An upright plate on a moving deck carries a robot's head, and a pair of these parts braces it from the front. All sizes count from the corner where the deck's top meets the upright's front face. The 8 mm deck has countersunk M4 holes 30 and 80 mm forward and ends at 116; the 10 mm upright has M4 holes 20 and 66 mm up. A dust sheet rests on top, 88.5 mm up at the upright and falling forward by 1.3°, with M3 holes 15 and 45 mm forward. A motor mount leaves 10.5 mm of width. The motor's lead, 4.5 mm thick, crosses one of the pair from side to side, 58 mm forward and 39 mm up. The head's weight and a blocked drive tip the upright with up to 40 N m, shared by the pair; a hand may press the sheet with 30 N. Yearly need: 60.

Each gusset takes half of 40 N m. At the upper screw, 66 mm up, that is 20 / 0.066 = 303 N, which is light work for an M4 thread. What matters is stiffness and a square corner, so I mill the part from 10 mm plate of 6061, which fits the 10.5 mm beside the motor mount.

It reaches 95 mm forward. The front edge slopes back toward the top, where only the sheet's two screws need support. The top edge is cut at the sheet's own 1.3°, so the sheet lies flat.

A window takes out the middle and lets the motor's lead through. It leaves 20 mm along deck and upright, enough for M4 threads 12 mm deep with their core holes. The top bar is 14 mm high and takes M3 threads 8 mm deep. The window's corners are 6 mm in radius, for a stout cutter.

The model, in build123d:

```python
"""Gusset, drawn where it stands in the robot: the corner of deck and upright lies at y = 440, z = 110, and forward is -y. The shutter is the dust sheet."""

import math
from collections import namedtuple
from functools import cache
from build123d import *

sin, cos, tan = (lambda angle, f=f: f(math.radians(angle)) for f in (math.sin, math.cos, math.tan))
CUT = Mode.SUBTRACT
PITCH = {2: 0.4, 2.5: 0.45, 3: 0.5, 4: 0.7, 5: 0.8, 6: 1, 8: 1.25}
BASE_H = 198
BASE_WALL = 3
BASE_RISE = 1.3
DOUBLER_T = 3
SHUTTER_GAP = 2
WELL = BASE_WALL + DOUBLER_T
TOP = Location((0, 0, BASE_H), (BASE_RISE, 0, 0))  # z = 0 is the top of the base's cover, under which the shutter slides
BED_Z = 20
Rail = namedtuple("Rail", "w h waist pitch sink top gap block_w block_l holes deep length")
RAIL_L = 220
RAIL_12 = Rail(12, 8, 10, 25, 4.5, 13, 3, 27, 34.7, (15, 20), 3.5, RAIL_L)  # miniature profile rail, size 12
RISER_TOP = 24
CARRIAGE_Z = RISER_TOP + RAIL_12.top
CARRIAGE_T = 8
STOREY = CARRIAGE_Z + CARRIAGE_T
UPRIGHT_Y = 440
DECK_Z = BED_Z + 2 * STOREY
GUSSET_T = 10
GUSSET_FRONT = 345
GUSSET_FOOT = (360, 410)
GUSSET_BACK = (130, 176)
SHUTTER_T = 1.5
SHUTTER_SCREWS = (395, 425)
SHUTTER_TOP = -WELL - SHUTTER_GAP  # it slopes with the top, and z counts from there
SHUTTER_Z = SHUTTER_TOP - SHUTTER_T


def outline(*corners):
    """A face through corners (x, y), each rounded if it has a radius as well."""
    with BuildSketch() as face:
        Polygon(*[corner[:2] for corner in corners], align=None)
        for x, y, *radius in corners:
            if radius:
                fillet(face.vertices().sort_by_distance((x, y, 0))[0], radius[0])
    return face.sketch


def turned(*section, mode=Mode.ADD):
    """A body of revolution about z, from corners (diameter, z)."""
    with BuildPart() as solid:
        with BuildSketch(Plane.XZ):
            Polygon(*[(d / 2, z) for d, z in section], align=None)
        revolve(axis=Axis.Z)
    add(solid.part, mode=mode)


def tapped(m, depth):
    """A blind thread; its core hole runs three pitches further."""
    core, end = m - PITCH[m], -depth - 3 * PITCH[m]
    turned((0, 0), (m, 0), (m, -depth), (core, -depth), (core, end), (0, end - 0.3 * core), mode=CUT)


def facing(way, *points):
    """Places whose z points along way: a screw there comes from that side, and a hole enters from it."""
    return [Plane(point, z_dir=way).location for point in points]


DOWN = (0, 0, -1)
BACK = (0, 1, 0)


def deck_points(xs, ys, z=DECK_Z):
    return [(x, y, z) for x in xs for y in ys]


@cache
def make_gusset():
    low, high = (BASE_H + SHUTTER_Z / cos(BASE_RISE) + y * tan(BASE_RISE) for y in (GUSSET_FRONT + 30, UPRIGHT_Y))
    with BuildPart() as gusset:
        with BuildSketch(Plane.YZ):
            add(outline((GUSSET_FRONT, DECK_Z), (UPRIGHT_Y, DECK_Z), (UPRIGHT_Y, high), (GUSSET_FRONT + 30, low, 6), (GUSSET_FRONT, DECK_Z + 18, 10)))
            add(outline((GUSSET_FRONT + 13, DECK_Z + 20, 6), (UPRIGHT_Y - 20, DECK_Z + 20, 6), (UPRIGHT_Y - 20, low - 14, 6), (GUSSET_FRONT + 36, low - 14, 6)), mode=CUT)
        extrude(amount=GUSSET_T / 2, both=True)
        with Locations(*facing(DOWN, *deck_points([0], GUSSET_FOOT)), *facing(BACK, *[(0, UPRIGHT_Y, z) for z in GUSSET_BACK])):
            tapped(4, 12)
        with Locations(*[TOP * Pos(0, y, SHUTTER_Z) for y in SHUTTER_SCREWS]):
            tapped(3, 8)
    return gusset.part


result = make_gusset()
```
